Datum: the middle of the hinge pin, pedal down; x along the pin, y outward, z down.

- Job: one of two folding foot platforms on an electric unicycle, for a shoe about 300 mm long.
- Pin: 10 mm diameter, 156 mm long, fore and aft.
- Hanger: a knuckle 24 mm in diameter and 47 mm long, centred. Beside it, out to x = ±45, flat faces at y = −10 stop the pedal both down and folded up 90°.
- Body side: at y = −24.
- Friction parts: a rubber block 22 mm wide, 14 mm thick and 19 mm high, pushed against the knuckle by a 2 mm plate and an M5 screw at z = 6. A 45 × 15 mm cover takes two M3 screws at x = ±17, y = 23.
- Grip: M4 × 16 set screws as studs.
- Load: 1,500 N, as far out as the edge.
- Mud and rain; 3,000 a year.

The platform is 312 mm long and reaches 127 mm out from the pin. I mill it from 6061-T6 plate, underside first, and anodise it.

The deck is 12 mm thick and pierced in a honeycomb, which sheds mud and weight. Ribs bring the depth to 24 mm at the hinge and taper toward the edges, where the moment fades.

The worst section is where studs pierce the two middle ribs, 66 mm out. With 1,500 N at the edge, 1,500 × 61 / 857 mm³ gives about 107 MPa, counting the ribs alone.

The heel is flat below the pin, to bear on the hanger, and rounded to a 10 mm radius above, so that it can swing. Folded, the tread rests on the same faces, and the stud tips, 4 mm proud, stay 10 mm from the body. A pocket holds the friction block. The pin holes are reamed in a jig.

The model, in CadQuery:

```python
"""Pedal."""

from math import cos, radians
import cadquery as cq

PIN_D = 10
TREAD, WEB, UNDERSIDE, HEEL, PEDAL_X, PEDAL_Y = -10, 2, 14, 10, 156, 127
KNUCKLE_R, KNUCKLE_L, RIB_X0, RIB_X1, RIB_TIP, RIB_FROM, WING_FROM = 12, 47, 21, 31, 3, 45, 80
CELL_X, CELL_Y, CELL_R, CELL_BAR = 79.5, 66, 24.5, 10
STUDS = [(s * x, y) for s in (-1, 1) for x, y in [(151, 103), (151, 66), (150, 34), (108, 115.5), (104, 66), (67, 87), (67, 45), (26, 122), (26, 66)]]
BLOCK_W = 22
BLOCK_Z = -5
BLOCK_R = 3.2
POCKET_Y = 28
RECESS_Y = 34
FRICTION_SCREW_Z = 6
PLATE_Y = 23
PLATE_SCREW_X = 17
GROOVE_DEPTH = 0.5
PITCH = {3: 0.5, 4: 0.7, 5: 0.8, 6: 1, 8: 1.25, 10: 1, 16: 1.5}
Z = cq.Vector(0, 0, 1)


def prism(z, height, *corners):
    """A polygon extruded up from z; a corner's third number is its radius."""
    body = cq.Workplane(origin=(0, 0, z)).polyline([c[:2] for c in corners]).close().extrude(height)
    for x, y, *radius in corners:
        if radius:
            corner = cq.selectors.NearestToPointSelector((x, y, z + height / 2))
            body = body.edges(corner).fillet(radius[0])
    return body


def both(*half):
    """Corners on the +x side, and their mirror images."""
    return [*half, *[(-x, *rest) for x, *rest in reversed(half)]]


def holes(points, d, depth):
    """Drillings down from the underside's plane."""
    return cq.Workplane(origin=(0, 0, UNDERSIDE)).pushPoints(points).circle(d / 2).extrude(-depth)


def tapped(points, d, depth):
    """Blind threads, drilled three pitches deeper."""
    return holes(points, d, depth).union(holes(points, round(d - PITCH[d], 1), depth + 3 * PITCH[d]))


def rib_top(x, y):
    """The pedal's underside falls toward the tips of its ribs."""
    drop = UNDERSIDE - RIB_TIP
    return UNDERSIDE - drop * max(0, (y - RIB_FROM) / (PEDAL_Y - RIB_FROM), (abs(x) - WING_FROM) / (PEDAL_X - WING_FROM))


def pedal_grooves():
    """Ends of the slanted V grooves across the four ribs."""
    middles = [(s * (RIB_X0 + RIB_X1) / 2, 53 + 3.7 * k, 6) for s in (-1, 1) for k in range(18)]
    middles += [(-93 - 5.5 * k, 15.5 + 1.7 * k, 10) for k in range(10)] + [(89 + 3 * k, 14.5 + 0.95 * k, 5.5) for k in range(19)]
    return [[cq.Vector(x + s * h, y - s * h, rib_top(x + s * h, y - s * h) - GROOVE_DEPTH) for s in (-1, 1)] for x, y, h in middles]


notch = KNUCKLE_L / 2 + 0.25
floor = WEB - TREAD

# windows between the bars of the web
cell = cq.Workplane(origin=(CELL_X, CELL_Y, TREAD))
bars = cell.polygon(6, 2 * CELL_R + CELL_BAR / cos(radians(30))).extrude(floor)
for angle in (0, 60, 120):
    bars = bars.union(cell.transformed(rotate=(0, 0, angle)).rect(180, CELL_BAR).extrude(floor))
windows = (
    prism(TREAD, floor, (RIB_X1 + 2, 35), (75, 17.5), (146, 39), (146, 100), (84, 118), (RIB_X1 + 2, 118))
    .cut(bars)
    .union(cell.polygon(6, 2 * CELL_R - CELL_BAR / cos(radians(30))).extrude(floor))
    .edges("|Z")
    .fillet(3.2)
)
middle_window = cq.Workplane(origin=(0, 93, TREAD)).polygon(6, 2 * 19).extrude(floor).edges("|Z").fillet(3.2)

# plate with its ribs
pedal = prism(
    TREAD,
    UNDERSIDE - TREAD,
    *both((notch, KNUCKLE_R + 3.5, 3.2), (notch, -HEEL), (80, -HEEL, 3), (86, 9, 6), (PEDAL_X, 30, 8), (PEDAL_X, 107, 8), (86, PEDAL_Y, 40)),
)
recess = prism(WEB, UNDERSIDE, (RIB_X1, 33, 6), (75, 15, 6), (165, 42), (165, 135), (RIB_X1, 135))
pedal = (
    pedal.cut(recess)
    .cut(recess.mirror("YZ"))
    .cut(prism(WEB, UNDERSIDE, *both((RIB_X0, RECESS_Y, 4.5), (RIB_X0, 135))))
    .cut(windows)
    .cut(windows.mirror("YZ"))
    .cut(middle_window)
)
web = pedal.faces("|Z").filter(lambda f: abs(f.Center().z - WEB) < 0.1)
pedal = pedal.newObject([e for f in web.vals() for w in f.innerWires() for e in w.Edges()]).chamfer(1)

# slopes of the underside
slope = (
    cq.Workplane("YZ")
    .polyline([(RIB_FROM, UNDERSIDE), (PEDAL_Y, RIB_TIP), (PEDAL_Y, UNDERSIDE)])
    .close()
    .extrude(PEDAL_X, both=True)
)
heel = (  # the heel is rounded to swing past the hanger
    cq.Workplane("YZ")
    .moveTo(0, -HEEL)
    .threePointArc((-HEEL * cos(radians(45)), -HEEL * cos(radians(45))), (-HEEL, 0))
    .lineTo(-2 * HEEL, 0)
    .lineTo(-2 * HEEL, -2 * HEEL)
    .lineTo(0, -2 * HEEL)
    .close()
    .extrude(PEDAL_X, both=True)
)
wing = (
    cq.Workplane("XZ")
    .polyline([(WING_FROM, UNDERSIDE), (PEDAL_X, RIB_TIP), (PEDAL_X, UNDERSIDE)])
    .close()
    .extrude(RIB_FROM, both=True)
)
pedal = pedal.cut(slope).cut(heel).cut(wing).cut(wing.mirror("YZ"))

grooves = [
    cq.Workplane(cq.Plane(a, Z.cross(b - a), b - a))
    .polyline([(0, 0), (1, 1), (-1, 1)])
    .close()
    .extrude((b - a).Length)
    .val()
    for a, b in pedal_grooves()
]
pedal = pedal.cut(cq.Workplane(obj=cq.Compound.makeCompound(grooves)))

# pocket and holes
pedal = (
    pedal.cut(prism(BLOCK_Z, UNDERSIDE - BLOCK_Z, *both((BLOCK_W / 2, 0), (BLOCK_W / 2, POCKET_Y, BLOCK_R))))
    .cut(cq.Workplane("YZ").circle(PIN_D / 2).extrude(100, both=True))
    .cut(tapped([(-PLATE_SCREW_X, PLATE_Y), (PLATE_SCREW_X, PLATE_Y)], 3, 8))
    .cut(holes(STUDS, 4, UNDERSIDE - TREAD))
)
friction_screw = cq.Workplane("XZ", origin=(0, RECESS_Y, FRICTION_SCREW_Z)).circle(5 / 2).extrude(RECESS_Y - POCKET_Y)
pedal = pedal.cut(friction_screw)

result = pedal
```
